A 10 kg robot fish rests on a stand of two upright plates. This plate carries the rear. Heights are from the table.

- The fish's belly here is 86 wide at height 193 and lowest at 149. Between them it follows a superellipse of power 2.3.
- A rubber strip 3 thick and 10 wide lines the seat.
- The fish is lowered in from above and must not roll out.
- Two rods, 10 across, join this plate to the front one. They lie 60 either side of the centre at height 17.
- The fish's payload ends in a cone tip about 3 ahead of this plate's front face, when the plate is as thick as the strip is wide.
- Load is up to 50 N. The stand should show as little as possible.
- Quantity: 20 a year.

Clear acrylic keeps the stand in the background, and a laser cuts the whole outline from 10 mm sheet. That thickness matches the rubber strip and keeps the front face clear of the payload's tip.

The seat follows the belly with 3 mm added for the lining, so its lowest point is at about 146 mm. Horns rise to 165 mm on both sides. They hold the fish against rolling, yet stay below its widest line, so it lifts straight out.

Below the horns the plate narrows to about 83 mm, then spreads to a 170 mm foot. Even at the waist, 50 N over 83 × 10 mm is only 0.06 MPa. The wide foot is there for steadiness.

An arch 20 mm high leaves two separate feet, which sit more steadily on an uneven table than one long edge. The rod holes are 10.1 mm, leaving a thin gap for cement.

The model, in CadQuery:

```python
"""Rear cradle, drawn lying flat: y is the height from the table, and z runs aft from the front face."""

import math
import cadquery as cq

PITCH, NOSE_HEIGHT = 4, 139
STAND, LINING, FOOT_WIDTH, STAND_ROD_D, STAND_RODS = 10, 3, 170, 10, ((-60, 17), (60, 17))
REAR_CRADLE = (642, (43, -34.6, 2.3, 9), 165, 90)


def superellipse(half, high, power, angle):
    c, s = math.cos(angle), max(math.sin(angle), 0)
    return half * math.copysign(abs(c) ** (2 / power), c), high * round(s, 12) ** (2 / power)


def cradle_seat(cradle, grow):
    """Points of the hull's belly in a cradle's plane, from horn to horn."""
    x, (half, bottom, power, mid), top, _ = cradle
    level = NOSE_HEIGHT + x * math.tan(math.radians(PITCH)) + mid / math.cos(math.radians(PITCH))
    deep = (mid - bottom) / math.cos(math.radians(PITCH)) + grow
    start = math.asin(((level - top) / deep) ** (power / 2))
    points = [superellipse(half + grow, deep, power, start + (math.pi - 2 * start) * k / 16) for k in range(17)]
    return [(y, level - z) for y, z in points]


which = REAR_CRADLE

seat, top, waist, foot = cradle_seat(which, LINING), which[2], which[3] / 2, FOOT_WIDTH / 2
horn = seat[0][0] + 9
plate = (
    cq.Workplane("XY")
    .moveTo(*seat[0])
    .spline(seat[1:], includeCurrent=True)
    .lineTo(-horn, top)
    .lineTo(-horn, top - 30)
    .threePointArc((-waist, 70), (-foot, 8))
    .lineTo(-foot, 0)
    .lineTo(-45, 0)
    .threePointArc((0, 20), (45, 0))
    .lineTo(foot, 0)
    .lineTo(foot, 8)
    .threePointArc((waist, 70), (horn, top - 30))
    .lineTo(horn, top)
    .close()
    .extrude(STAND)
    .faces(">Z")
    .workplane(origin=(0, 0, STAND))
    .pushPoints(STAND_RODS)
    .hole(STAND_ROD_D + 0.1)
)

result = plate
```
